- Carries two servos and a circuit board in a model submarine's dry tube.
- x runs forward from the aft frame's inner face; y to port from the tube's axis.
- Two frames, 128 mm apart and 4 mm thick, each with slots of 7.3 x 4.3 mm at y ±19.5.
- Spacer tubes pass on both sides; their inner edges lie at y ±25.5.
- Servos: bodies 22.8 x 12.2 mm, centred at x 18.7, y ±7, hanging through. M2 screws 27.8 mm apart. Each can stall at 0.18 N m, and pulls a link that runs nearly along x, 12 mm to the side of its output and 18 mm above the tray.
- Board: on 5 mm spacers, with M2 x 10 screws at x 57.5 (y 19.5 and -3) and x 120.5 (y 19.5 and 3). It is 1.6 mm thick.
- From x 46 forward, a battery and the stop behind it lie close below; nothing may stick out there.
- Power leads go down to starboard and signal leads to port, between servos and board.
- 20 a year.

The frames' slots set the sheet at 4 mm, and acrylic of that thickness is laser-cut, then drilled and tapped in a jig. The tray is 50 mm wide, which clears the spacer tubes by 0.5 mm. Four tabs, 7 mm wide and 3.5 long, key it into the frames.

Both servos share one window, 23.3 x 26.7 mm: with only 1.8 mm between their bodies, a bar there would be too thin to be of use. A stalled servo pulls its link with 0.18/0.012 = 15 N. Each of its two screws takes half of that, 7.5 N, along the tray and 0.18/0.0278 = 6.5 N across it, together 9.9 N. As the link lies 18 mm up, one screw is also drawn upward with about 15 x 18/27.8 = 9.7 N. Both are slight. Their holes are plain, for nuts below, since the battery doesn't reach that far aft.

Over the battery and its stop there is no room for nuts. The board's four holes are therefore tapped M2: a 10 mm screw, less 5 and 1.6, ends 3.4 mm deep, inside the sheet.

Two notches let the leads down, 14.5 mm deep to starboard for the thick ones and 8 mm to port. They leave a neck 27.5 mm wide, and 3 mm radii keep their corners from starting cracks.

CAD program (FreeCAD, mm):

```python
"""Tray."""

import FreeCAD as App
import Part
from FreeCAD import Vector

M2_CLEAR = 2.2
SHEET_T = 4
CHASSIS_X = 280
CHASSIS_L = 128
TRAY_W = 50
TRAY_TAB_W = 7
TRAY_TAB_Y = 19.5
SERVO_X = 304
SERVO_Y = 7
SERVO_L = 22.8
SERVO_W = 12.2
SERVO_PITCH = 27.8
SERVO_AX = 6.1
SERVO_MID = SERVO_AX - SERVO_L / 2
BOARD_X = 369
BOARD_HOLES = [(-31.5, 19.5), (31.5, 19.5), (-31.5, -3), (31.5, 3)]
SERVO_PLACES = [(SERVO_X, side * SERVO_Y) for side in (1, -1)]
SERVO_HOLES = [(x + SERVO_MID + way * SERVO_PITCH / 2, y) for x, y in SERVO_PLACES for way in (1, -1)]
BOARD_PLACES = [(BOARD_X + x, y) for x, y in BOARD_HOLES]
TRAY_HOLES, TRAY_THREADS = ([(x - CHASSIS_X, y) for x, y in places] for places in (SERVO_HOLES, BOARD_PLACES))
POWER_NOTCH, SIGNAL_NOTCH = (320, -TRAY_W / 2, 12, 29), (322, TRAY_W / 2, 12, 16)  # x, y, length, width


def block(x, y, length, width, radius=0):
    box = Part.makeBox(length, width, SHEET_T, Vector(x - length / 2, y - width / 2, 0))
    if radius:
        box = box.makeFillet(radius, [e for e in box.Edges if e.BoundBox.ZLength > SHEET_T / 2])
    return box


tabs = [block(CHASSIS_L / 2, side * TRAY_TAB_Y, CHASSIS_L + 2 * SHEET_T - 1, TRAY_TAB_W) for side in (1, -1)]
tray = block(CHASSIS_L / 2, 0, CHASSIS_L, TRAY_W).multiFuse(tabs).removeSplitter()

# window for both servos
cuts = [block(SERVO_X + SERVO_MID - CHASSIS_X, 0, SERVO_L + 0.5, 2 * SERVO_Y + SERVO_W + 0.5, 1)]
for x, y, length, width in (POWER_NOTCH, SIGNAL_NOTCH):
    cuts.append(block(x - CHASSIS_X, y, length, width, 3))
for x, y in TRAY_HOLES:
    cuts.append(Part.makeCylinder(M2_CLEAR / 2, SHEET_T, Vector(x, y, 0)))
for x, y in TRAY_THREADS:  # M2
    cuts.append(Part.makeCylinder(1, SHEET_T, Vector(x, y, 0)))

result = tray.cut(cuts)
Part.show(result)
```
